Where a flat five-core ribbon, 5.5 x 1.1 mm, leaves a small servo's housing, something must guard it from the edge and keep a 10 N pull off the solder joints inside. The end wall is 1.2 mm thick with a notch 7.2 mm wide and 2.8 mm high, open on one long side until a cover closes it, and the ribbon passes through its middle; outside, the chassis leaves a space 10 mm wide and 3 mm deep from the wall's outer face. Expect dust, handling and repeated bending of the lead, and 200,000 pieces a year.

The lead bends right at the wall, so I want a soft part: TPU, moulded with a side core for the ribbon's slot.

The notch is open until the cover goes on, so the sleeve can be dropped in sideways with the ribbon already bonded in it. Its neck fills the 7.2 mm width but is 3.2 mm high, 0.4 mm more than the notch. Closing the cover squeezes it onto the ribbon.

Behind the wall, a 9 x 4.6 mm flange, 1 mm thick, takes the pull. It overlaps the notch by 0.9 mm all round, about 21 mm², so 10 N gives 0.5 MPa. The bond runs the full 4.5 mm length, about 55 mm² of ribbon surface, and sees 0.2 MPa in shear; it still needs a pull test.

Outside, an 8 x 4 mm block stands out 2.2 mm. It keeps the ribbon off the notch's edge and fits the chassis space.

The part in FreeCAD (millimetres):

```python
"""Cable sleeve. Origin in the middle of the ribbon, on the outer face of the end wall."""

import FreeCAD as App
import Part
from FreeCAD import Vector

WALL = 1.2
EDGE_R = 0.3
CORE_D, CORES = 1.1, 5
SLEEVE_W, SLEEVE_H, SLEEVE_OUT, SLEEVE_R = 8, 4, 2.2, 0.6
NECK_L, NECK_SQUEEZE = WALL + 0.1, 0.4  # the closed case pinches the neck on the ribbon
NECK_W, NECK_H, FLANGE_W, FLANGE_H, FLANGE_T = 7.2, 2.8, 9, 4.6, 1


def block(x, length, width, height, radius=0):
    """Box from x along +X, centred on the X axis, with its long edges rounded."""
    box = Part.makeBox(length, width, height, Vector(x, -width / 2, -height / 2))
    if radius:
        box = box.makeFillet(radius, [e for e in box.Edges if e.BoundBox.XLength > length / 2])
    return box


sleeve = block(0, SLEEVE_OUT, SLEEVE_W, SLEEVE_H, SLEEVE_R)
# The neck lies in the notch, and the flange behind the wall takes the pull
neck = block(-NECK_L, NECK_L, NECK_W, NECK_H + NECK_SQUEEZE)
flange = block(-NECK_L - FLANGE_T, FLANGE_T, FLANGE_W, FLANGE_H, EDGE_R)
sleeve = sleeve.multiFuse([neck, flange]).removeSplitter()

reach = SLEEVE_OUT + NECK_L
r = CORE_D / 2
y = CORES * CORE_D / 2 - r
slot = Part.Wire([
    Part.LineSegment(Vector(-reach, -y, -r), Vector(-reach, y, -r)).toShape(),
    Part.Arc(Vector(-reach, y, -r), Vector(-reach, y + r, 0), Vector(-reach, y, r)).toShape(),
    Part.LineSegment(Vector(-reach, y, r), Vector(-reach, -y, r)).toShape(),
    Part.Arc(Vector(-reach, -y, r), Vector(-reach, -y - r, 0), Vector(-reach, -y, -r)).toShape(),
])
sleeve = sleeve.cut(Part.Face(slot).extrude(Vector(2 * reach, 0, 0)))

result = sleeve.removeSplitter()
Part.show(result)
```
